The job is to drive a 1.2 mm square rubber band from a small solar motor. The motor's plain 2 mm shaft stands 8 mm out of its face, round a boss 6 mm across and 1.2 mm high. The band's plane must lie 6.6 mm from that face, without any measuring by the child who fits the pulley. On the driven pulley the band's middle runs at 19.2 mm diameter, and the reduction must be at least 3.4. Torque is at most 0.5 N mm and the band's pull 0.3 N. The driven pulley can drift 0.5 mm sideways, and its groove is also 1.9 mm wide at the floor. One goes into each car, 30,000 a year.

A small root gives the reduction, but the shaft must fit inside it. A root of 3.8 mm leaves 0.85 mm of wall round the 2.1 mm bore, and puts the band's middle at 5.0 mm: 19.2 / 5.0 = 3.84.

The bore ends in a shoulder 1.4 mm beyond the groove's middle. When the shaft's tip meets it, the band's plane is 8 - 1.4 = 6.6 mm from the motor's face. A 1.2 mm hole through the front shows the tip when it is home. The back stays 2.4 mm clear of the boss.

Three ribs, 0.25 mm wide, reach in to 1.9 mm and crush on the shaft, so a child can press the pulley on. The flanges are 6.4 mm across, and the groove is 1.9 mm wide at its floor, which gives the band room to shift.

Acetal suits the thin wall and the ribs. Two slides mould the groove.

The model, in FreeCAD:

```python
"""Motor pulley. The groove lies on z = 0; the motor is on the -z side. The shaft's tip shows in the sight hole when it is home."""

import math

import FreeCAD as App
import Part
from FreeCAD import Vector

GUIDE_BORE, BORE_LEAD_IN, BORE_RAMP = 2.1, 0.3, 0.4  # the shaft's way in, before the ribs grip
MOTOR_FACE_Y = 10.7
MOTOR_SHAFT_L = 8
BAND_Y = 4.1
GROOVE_FLOOR, GROOVE_MOUTH, GROOVE_R = 1.9, 2.4, 0.3  # this floor and the driven pulley's together take up that pulley's drift
SMALL_D, SMALL_FRONT, SIGHT_HOLE = 6.4, 2.2, 1.2
SMALL_ROOT, SMALL_HUB_D, SMALL_BACK = 3.8, 4.6, 3
SMALL_SHOULDER = BAND_Y - (MOTOR_FACE_Y - MOTOR_SHAFT_L)  # the shaft's tip stops here, which sets the band's plane
CRUSH_BORE, CRUSH_RIBS, CRUSH_W, CRUSH_L = 1.9, 3, 0.25, 3.8

ORIGIN, AXIS_Z = Vector(0, 0, 0), Vector(0, 0, 1)


def polygon(points, y=0):
    """Face through (x, z) points, on the plane at y."""
    corners = [Vector(x, y, z) for x, z in points]
    return Part.Face(Part.makePolygon(corners + corners[:1]))


def groove(outside_d, root_d):
    """Section of a pulley's groove, about z = 0."""
    root, outside = root_d / 2, outside_d / 2
    floor, mouth = GROOVE_FLOOR / 2, GROOVE_MOUTH / 2
    slope = math.atan2(mouth - floor, outside - root)
    setback = GROOVE_R * math.tan((math.pi / 2 - slope) / 2)  # from the corner to the ends of its fillet
    to_corner = Vector(-GROOVE_R, 0, setback).normalize()

    on_floor = Vector(root, 0, floor - setback)
    on_arc = Vector(root + GROOVE_R, 0, floor - setback) + to_corner * GROOVE_R
    on_wall = Vector(root + setback * math.cos(slope), 0, floor + setback * math.sin(slope))
    at_mouth = Vector(outside, 0, mouth)
    low_floor, low_arc, low_wall, low_mouth = [Vector(p.x, 0, -p.z) for p in (on_floor, on_arc, on_wall, at_mouth)]

    return Part.Face(Part.Wire([
        Part.LineSegment(low_floor, on_floor).toShape(),
        Part.Arc(on_floor, on_arc, on_wall).toShape(),
        Part.LineSegment(on_wall, at_mouth).toShape(),
        Part.LineSegment(at_mouth, low_mouth).toShape(),
        Part.LineSegment(low_mouth, low_wall).toShape(),
        Part.Arc(low_wall, low_arc, low_floor).toShape(),
    ]))


def ribbed_bore(depth):
    """The room for a 2 mm shaft, from its mouth on z = 0: lead-in, guide bore, and crush ribs along the last part."""
    wall, crest, start = GUIDE_BORE / 2, CRUSH_BORE / 2, depth - CRUSH_L
    root = 2 * wall - crest
    rib = polygon([(crest, depth), (crest, start), (root, start - BORE_RAMP), (root, depth)], -CRUSH_W / 2)
    rib = rib.extrude(Vector(0, CRUSH_W, 0))
    bore = polygon([(0, 0), (wall + BORE_LEAD_IN, 0), (wall, BORE_LEAD_IN), (wall, depth), (0, depth)])
    bore = bore.revolve(ORIGIN, AXIS_Z, 360)
    for i in range(CRUSH_RIBS):
        bore = bore.cut(rib.rotated(ORIGIN, AXIS_Z, i * 360 / CRUSH_RIBS))
    return bore


section = polygon([
    (SIGHT_HOLE / 2, -SMALL_BACK), (SMALL_HUB_D / 2, -SMALL_BACK), (SMALL_HUB_D / 2, -SMALL_FRONT),
    (SMALL_D / 2 - BORE_LEAD_IN, -SMALL_FRONT), (SMALL_D / 2, -SMALL_FRONT + BORE_LEAD_IN),
    (SMALL_D / 2, SMALL_FRONT - BORE_LEAD_IN), (SMALL_D / 2 - BORE_LEAD_IN, SMALL_FRONT),
    (SIGHT_HOLE / 2, SMALL_FRONT),
])
section = section.cut(groove(SMALL_D, SMALL_ROOT))
pulley = section.Faces[0].revolve(ORIGIN, AXIS_Z, 360)
pulley = pulley.cut(ribbed_bore(SMALL_BACK + SMALL_SHOULDER).translated(Vector(0, 0, -SMALL_BACK)))

result = pulley.removeSplitter()
Part.show(result)
```
